At the floor of a padlock's core cavity, something must hold a rotating driver up in its bore and stop it at both ends of a 90° turn. The driver's axis on the cavity floor is the datum. The cavity is a figure eight with 14.3 mm lobes at x = 0 and x = −10.9, and its cusps are 9.26 mm apart. The driver has a 12.9 mm flange above the floor and a 10.6 mm hub below it, with one flat 2.4 mm from the axis, facing −x at rest and −y after the turn. An M2.5 screw at (−8.2, 3.4) has a head 1.4 mm high, and the core begins 2.8 mm below the floor. A forced key presses on the stop with 210 N. It must stand salt air; 20,000 a year.

Screw head and core leave at most 1.4 mm of thickness, and the outline is flat, so this is a stamping from 1.2 mm brass C260 strip. The head then clears the core by 0.2 mm.

The plate follows the cavity with lobes of 14.1 mm, so the cavity shares the turning load with the screw, which also holds the plate up. At the waist, two round reliefs of 0.6 mm radius bring it to 8.9 mm, clear of the cusps.

An 11 mm hole lets the hub through and catches the flange by 0.95 mm all round. A tab fills one quadrant of that hole. Its two flanks, each 2.45 mm from the axis, meet the hub's flat at either end of the turn. The narrowest web, between screw hole and relief, is 1.26 mm, just over the strip's thickness, so it can be pierced cleanly.

The part in FreeCAD (millimetres):

```python
"""Stop plate. The driver's axis is the z axis; z = 0 is the plate's underside, 1.2 mm below the cavity floor, and its top face lies against that floor."""

import math

import FreeCAD as App
import Part
from FreeCAD import Vector

LOBE_PITCH = 10.9
HUB_FLAT = 2.4
PLATE_T, PLATE_D, PLATE_HOLE_D, PLATE_CORNER_R, TAB = 1.2, 14.1, 11, 0.6, HUB_FLAT + 0.05
PLATE_WAIST = 8.9  # between two round reliefs that clear the cusps of the SFIC cavity
SCREW_AT = (-8.2, 3.4)
SCREW_CLEAR_D = 2.7

cusp_y = math.sqrt((PLATE_D / 2) ** 2 - (LOBE_PITCH / 2) ** 2)  # where the two lobes meet
tab_end = math.sqrt((PLATE_HOLE_D / 2) ** 2 - TAB**2)  # where the tab's flats meet the hole
hole_mid = PLATE_HOLE_D / 2 * math.sqrt(0.5)

# Of half-hard strip; lies on the cavity floor and holds driver and cam in
cusp_front = Vector(-LOBE_PITCH / 2, -cusp_y, 0)
cusp_back = Vector(-LOBE_PITCH / 2, cusp_y, 0)
outline = Part.Wire([
    Part.Arc(cusp_front, Vector(PLATE_D / 2, 0, 0), cusp_back).toShape(),
    Part.Arc(cusp_back, Vector(-LOBE_PITCH - PLATE_D / 2, 0, 0), cusp_front).toShape(),
])
plate = Part.Face(outline).extrude(Vector(0, 0, PLATE_T))

tab_corner = Vector(-TAB, -TAB, 0)
hole_start = Vector(-TAB, -tab_end, 0)
hole_end = Vector(-tab_end, -TAB, 0)
opening = Part.Wire([
    Part.LineSegment(tab_corner, hole_start).toShape(),
    Part.Arc(hole_start, Vector(hole_mid, hole_mid, 0), hole_end).toShape(),
    Part.LineSegment(hole_end, tab_corner).toShape(),
])
plate = plate.cut(Part.Face(opening).extrude(Vector(0, 0, PLATE_T)))

relief = Part.makeCylinder(
    PLATE_CORNER_R, PLATE_T, Vector(PLATE_WAIST / 2 + PLATE_CORNER_R, 0, 0)
)
for angle in (90, 270):
    plate = plate.cut(
        relief.rotated(Vector(0, 0, 0), Vector(0, 0, 1), angle).translated(
            Vector(-LOBE_PITCH / 2, 0, 0)
        )
    )

corners = [
    e
    for e in plate.Edges
    if e.BoundBox.ZLength > PLATE_T / 2 and abs(e.CenterOfMass.y) > PLATE_CORNER_R
]
plate = plate.makeFillet(PLATE_CORNER_R, corners)

plate = plate.cut(Part.makeCylinder(SCREW_CLEAR_D / 2, PLATE_T, Vector(*SCREW_AT, 0)))

result = plate
Part.show(result)
```
